- Connects one end of an 18650 cell to a soldered lead inside a plastic battery box. The same piece serves a plus end and a minus end.
- Datum: face of the partition that it stands against, on the cell's axis; heights from the box's underside.
- Floor at 1.3 mm, cell axis at 10.6 mm. The partition is 1.8 mm thick and 15 mm high.
- Plus end: a 6.6 mm button. Plastic lips, 6 mm to each side, stand 1.5 mm off the face; a reversed cell rests on them and must not connect.
- Minus end: a coil spring, 6.8 mm inside, soldered on and pressing with 8 N.
- The piece slides down behind the lips, through a 0.5 mm gap. Recesses 0.9 mm deep lie behind it, from 3.3 to 9 mm to each side, under a ledge at 11.2 mm.
- 1.1 A running, 4 A briefly.
- The lead is a bare 0.8 mm wire at the plus end, and 0.35 mm², 1.3 mm over its insulation, at the minus end.
- 10,000 a year.

The coil spring does the pressing, so this piece can be a plain plate that a die stamps from 0.3 mm brass. Nickel plating keeps the contact clean and takes solder.

One pip serves both ends. It is 0.7 mm high and narrows from 5.0 to 3.6 mm. It meets a cell's button, or keeps the spring within about 1 mm of the axis. Its top is 1.0 mm off the wall, 0.5 mm behind the lips, so the flat end of a reversed cell cannot reach it.

The plate is 17.6 mm wide and stands on the floor. Two lances, 1.7 mm wide and 8 mm long, lean back 4.5° into the recesses. Their tips end at 10.9 mm and catch under the ledge, so no screw or glue is needed. The spring's coil overlaps their inner edges, so it is soldered only above and below the pip; solder on a lance would keep it from springing.

A 3.5 mm ear bends back over the partition, 0.5 mm above it. Its 1.6 mm hole is 3.4 mm behind the face, so the lead is soldered clear of the plastic.

The part in build123d (millimetres):

```python
"""Cell contact."""

from build123d import *

UP = (Align.CENTER, Align.CENTER, Align.MIN)
DRAFT = 1  # degrees; taper_pin's default, which the pip does not use
BOX_FLOOR = 1.3
CELL_D = 18.6
CELL_Z = BOX_FLOOR + CELL_D / 2
CONTACT_T, CONTACT_W, CONTACT_TOP, CONTACT_R = 0.3, 17.6, 14.7, 1
PIP_D, PIP_H = 3.6, 0.7  # meets a cell's button, or sits loosely inside a spring
LANCE_Y, LANCE_W, LANCE_L, LANCE_ROOT, LANCE_RISE = 4.6, 1.8, 8, 2.9, 4.5  # one on each side of a pip
EAR_W, EAR_L, EAR_Z, EAR_HOLE, EAR_HOLE_D = 3.5, 4.8, 15.5, 3.4, 1.6  # solder ear, bent back over the partition


def taper_pin(d, height, angle=DRAFT):
    """A round boss or core pin, d across at its foot on z = 0; a negative height hangs down."""
    with BuildPart() as pin:
        with BuildSketch():
            Circle(d / 2)
        extrude(amount=height, taper=angle)
    return pin.part


def bent_angle(flange, leg, thickness, radius):
    """An L with its outer corner at the origin, the flange along +x and the leg along +y."""
    with BuildSketch() as section:
        Polygon((0, 0), (flange, 0), (flange, thickness), (thickness, thickness), (thickness, leg), (0, leg), align=None)
        fillet(section.vertices().sort_by_distance((thickness, thickness))[0], radius)
        fillet(section.vertices().sort_by_distance((0, 0))[0], radius + thickness)
    return section.sketch


def contact_plate(poles):
    """A plate with its back on x = 0. At each pole it has a pip, and two lances that snap under the wall's ledges."""
    lances = [(CONTACT_T / 2, y + s * LANCE_Y, LANCE_ROOT) for y in poles for s in (1, -1)]
    with BuildPart() as plate:
        with BuildSketch(Plane.YZ):
            with Locations((0, BOX_FLOOR)):
                RectangleRounded(CONTACT_W + 2 * max(poles), CONTACT_TOP - BOX_FLOOR, CONTACT_R, align=(Align.CENTER, Align.MIN))
        extrude(amount=CONTACT_T)
        for x, mode in ((CONTACT_T, Mode.ADD), (0, Mode.SUBTRACT)):
            with Locations(*[Plane((x, y, CELL_Z), z_dir=(1, 0, 0)) for y in poles]):
                add(taper_pin(PIP_D + 2 * PIP_H, PIP_H, 45), mode=mode)
        with Locations(*lances):
            Box(CONTACT_T, LANCE_W, LANCE_L, align=UP, mode=Mode.SUBTRACT)
            with Locations(Rot(0, -LANCE_RISE, 0) * Pos(0, 0, -0.1)):
                Box(CONTACT_T, LANCE_W - 0.1, LANCE_L + 0.1, align=UP)
    return plate.part


with BuildPart() as contact:
    add(contact_plate([0]))
    corner = Plane((CONTACT_T, 0, EAR_Z + CONTACT_T), (-1, 0, 0), (0, -1, 0))
    extrude(corner * bent_angle(EAR_L + CONTACT_T, EAR_Z + CONTACT_T - CONTACT_TOP, CONTACT_T, CONTACT_T), EAR_W / 2, both=True)
    fillet(contact.edges().filter_by(Axis.Z).group_by(Axis.X)[0], CONTACT_R)
    with Locations((-EAR_HOLE, 0, EAR_Z + CONTACT_T)):
        Hole(EAR_HOLE_D / 2, CONTACT_T)  # the wire is hooked through it, clear of the plastic

result = contact.part
```
